- Stands on a drone's back and carries a panning laser head of about 20 g. Datum: pan axis, y forward, z = 0 on the drone's top cover.
- Cover: 1.7 x 5 mm thread-forming screws come up through its 1.2 mm wall at (±9, 12) and (±11.4, -2.5).
- Bearing: a flanged bush, 8 mm outside and 5 mm long, with a 12 x 0.5 mm flange whose top is at z = 13.65. The head's base, 20 mm across, turns just above it.
- Pan motor: axis at y = -10, ears at x = ±7.8 with their upper faces at z = 3.6, fitted from below with 1.7 x 4.5 mm thread-forming screws through the 0.6 mm ears. Its pinion lies between z = 4.2 and 7 and must not climb off its shaft.
- A gear on the pan axis, 14 mm across, fills the same height. A pin on top of it sweeps out to 5.85 mm from the axis and up to z = 8.2.
- Above the gear, at z = 7.05 to 8.25, a loose ring has a tab 2 mm wide that reaches 8.6 mm from the axis. It must stop 21° either side of straight ahead.
- Full sun, dry weather. Annual need: 20,000.

Sunlight settles the material: ASA keeps its colour and toughness outdoors. I mould the pedestal as a hollow dome, 13.4 mm high with a 1.2 mm roof, so that it covers the gears and motor.

Everything inside hangs from the roof and points down, so one core forms nearly all of it. A boss holds the bush in a bore 0.06 mm under its size, and a recess in the roof takes the flange. Four bosses meet the cover's screws, and two more end at the motor's ears.

Two ribs stand either side of the ring's tab and stop it at 21° each way. They begin at z = 7.2, just above the gear's teeth, and 6.6 mm from the axis, outside the pin's 5.85 mm, so they meet the tab and miss both teeth and pin. The bush's boss ends at z = 8.4, 0.2 mm above the pin. A thin rib ends 0.3 mm above the pinion and keeps it on its shaft without another part.

CAD program (build123d, mm):

```python
"""Pedestal. Its foot, z = 0 in the brief, lies at z = 72.6 here."""

import math
from build123d import *

WALL, DRAFT, GAP = 1.2, 1, 0.2
BOSS_D = 3.8
PILOT_D = 1.3
PEDESTAL_Z, PEDESTAL_TOP = 72.6, 86
PEDESTAL_PLAN = [(0, -22.6, 28), (16, -15.5, 2.8), (14.5, 17.5, 4), (0, 21, 40)]
PEDESTAL_ROWS = [(0, 1, 1), (0.4, 0.96, 0.94), (0.76, 0.84, 0.79), (1, 0.66, 0.56)]  # share of the height, of the width, of the length
BUSH_Z = 81
BUSH_D = 8
BUSH_FLANGE_D = 12
BUSH_FLANGE = 0.5
BUSH_TOP = 86.25
RING_TAB_R = 8.6
RING_TAB_W = 2
RING_SWING = 21
MODULE, GEAR_TEETH, PINION_TEETH, GEAR_H, GEAR_Z = 0.5, 26, 14, 2.8, 76.8
PINION_Y = -MODULE * (GEAR_TEETH + PINION_TEETH) / 2
STEPPER_EARS = 7.8
STEPPER_Z = GEAR_Z - 0.6
PEDESTAL_SCREWS = [(9, 12), (11.4, -2.5)]


def tan(degrees):
    return math.tan(math.radians(degrees))


def pairs(places):
    """Places on the right, with their twins on the left."""
    return [(side * x, *rest) for x, *rest in places for side in ((1, -1) if x else (1,))]


def whole(half):
    """The corners of a symmetric outline, from those of its right half."""
    return [*half, *((-x, y, r) for x, y, r in reversed(half) if x)]


def box(x0, y0, x1, y1, r=0):
    return [(x0, y0, r), (x1, y0, r), (x1, y1, r), (x0, y1, r)]


def outline(corners, inset=0):
    """A face through rounded corners, drawn in by inset."""
    points = [Vector(x, y) for x, y, _ in corners]
    hand = math.copysign(1, sum(a.cross(b).Z for a, b in zip(points, points[1:] + points[:1])))
    ends = []
    for k, point in enumerate(points):
        a, b = (point - points[k - 1]).normalized(), (points[(k + 1) % len(points)] - point).normalized()
        turn = math.atan2(a.cross(b).Z, a.dot(b))
        point += Vector(0, 0, hand).cross(a + b) * (inset / (1 + a.dot(b)))
        radius = corners[k][2] and max(corners[k][2] - inset * hand * math.copysign(1, turn), 0.2)
        reach = radius * math.tan(abs(turn) / 2)
        ends.append((point - a * reach, a, point + b * reach))
    edges = []
    for (start, way, end), following in zip(ends, ends[1:] + ends[:1]):
        if (end - start).length > 1e-6:
            edges.append(Edge.make_tangent_arc(start, way, end))
        if (following[0] - end).length > 1e-6:
            edges.append(Edge.make_line(end, following[0]))
    return Face(Wire(edges))


def feature(solids, mode, twin):
    """Adds solids to the piece being built, or takes them from it; twin repeats them on the left."""
    solids = solids + [s.mirror(Plane.YZ) for s in solids] * twin
    if mode != Mode.PRIVATE:
        add(solids, mode=mode)
    return solids[0] if len(solids) == 1 else solids


def edges_at(shape, z, on=Plane.XY):
    """The edges of a shape that lie flat at that height over a plane."""
    return shape.edges().filter_by(lambda e: all(abs((e @ s - on.origin).dot(on.z_dir) - z) < 0.01 for s in (0, 0.4, 1)))


def prism(corners, z0, z1, draft=DRAFT, inset=0, on=Plane.XY, mode=Mode.ADD, twin=False, radius=0):
    """An extrusion of an outline from z0 to z1 that narrows on its way by the draft; radius rounds its end."""
    ends = [on * (Pos(0, 0, z) * outline(corners, inset + abs(z - z0) * tan(draft))) for z in (z0, z1)]
    solid = Solid.make_loft([f.outer_wire() for f in ends], ruled=True)
    return feature([solid.fillet(radius, edges_at(solid, z1, on)) if radius else solid], mode, twin)


def posts(places, z0, z1, d, draft=DRAFT, on=Plane.XY, mode=Mode.ADD, twin=False, radius=0):
    """Round bosses or holes, d across at z0, that narrow toward z1 by the draft; radius rounds their ends."""
    way, height = math.copysign(1, z1 - z0), abs(z1 - z0)
    post = Solid.make_cone(d / 2, d / 2 - height * tan(draft), height) if draft else Solid.make_cylinder(d / 2, height)
    post = post.fillet(radius, edges_at(post, height)) if radius else post
    return feature([on * (Plane((x, y, z0), (1, 0, 0), (0, 0, way)) * post) for x, y in places], mode, twin)


CUT = Mode.SUBTRACT
KEEP = Mode.INTERSECT
CENTRE = [(0, 0)]


def pedestal_dome(inset=0, mode=Mode.ADD):
    sections = []
    for share, wide, long in PEDESTAL_ROWS:
        corners = [(x * wide, y * long, r * wide * long if r > 10 else r + 2.5 * share ** 2) for x, y, r in whole(PEDESTAL_PLAN)]
        z = PEDESTAL_Z - 0.3 * bool(inset) * (not share) + share * (PEDESTAL_TOP - PEDESTAL_Z - inset)
        sections.append((Pos(0, 0, z) * outline(corners, inset * (1.05 - 0.4 * share))).outer_wire())
    return feature([Solid.make_loft(sections)], mode, False)


ears = pairs([(STEPPER_EARS, PINION_Y)])
with BuildPart() as inside:
    posts(CENTRE, BUSH_Z, PEDESTAL_TOP, BUSH_D + 2.6, -DRAFT)
    for way in (1, -1):
        rib = box(BUSH_D / 2 + 2.6, way * RING_TAB_W / 2, RING_TAB_R + 0.6, way * (RING_TAB_W / 2 + 1.2))
        prism(rib, GEAR_Z + GEAR_H + GAP, PEDESTAL_TOP, -0.6, on=Plane.XY.rotated((0, 0, 90 + way * RING_SWING)))
    posts(pairs(PEDESTAL_SCREWS), PEDESTAL_Z, PEDESTAL_TOP, BOSS_D, -DRAFT)
    posts(ears, STEPPER_Z, PEDESTAL_TOP, BOSS_D, -DRAFT)
    prism(box(-2.6, PINION_Y - 0.4, 2.6, PINION_Y + 0.4), GEAR_Z + GEAR_H + 0.3, PEDESTAL_TOP, -DRAFT)  # keeps the pinion on its shaft
    pedestal_dome(WALL / 2, KEEP)
with BuildPart() as pedestal:
    pedestal_dome()
    pedestal_dome(WALL, CUT)
    add(inside.part)
    posts(CENTRE, BUSH_Z - 1, PEDESTAL_TOP + 1, BUSH_D - 0.06, 0, mode=CUT)
    posts(CENTRE, BUSH_TOP - BUSH_FLANGE, PEDESTAL_TOP + 1, BUSH_FLANGE_D + 0.3, 0, mode=CUT)
    posts(pairs(PEDESTAL_SCREWS), PEDESTAL_Z - 1, PEDESTAL_Z + 4.5, PILOT_D, 0, mode=CUT)
    posts(ears, STEPPER_Z - 1, STEPPER_Z + 4.4, PILOT_D, 0, mode=CUT)

result = pedestal.part
```
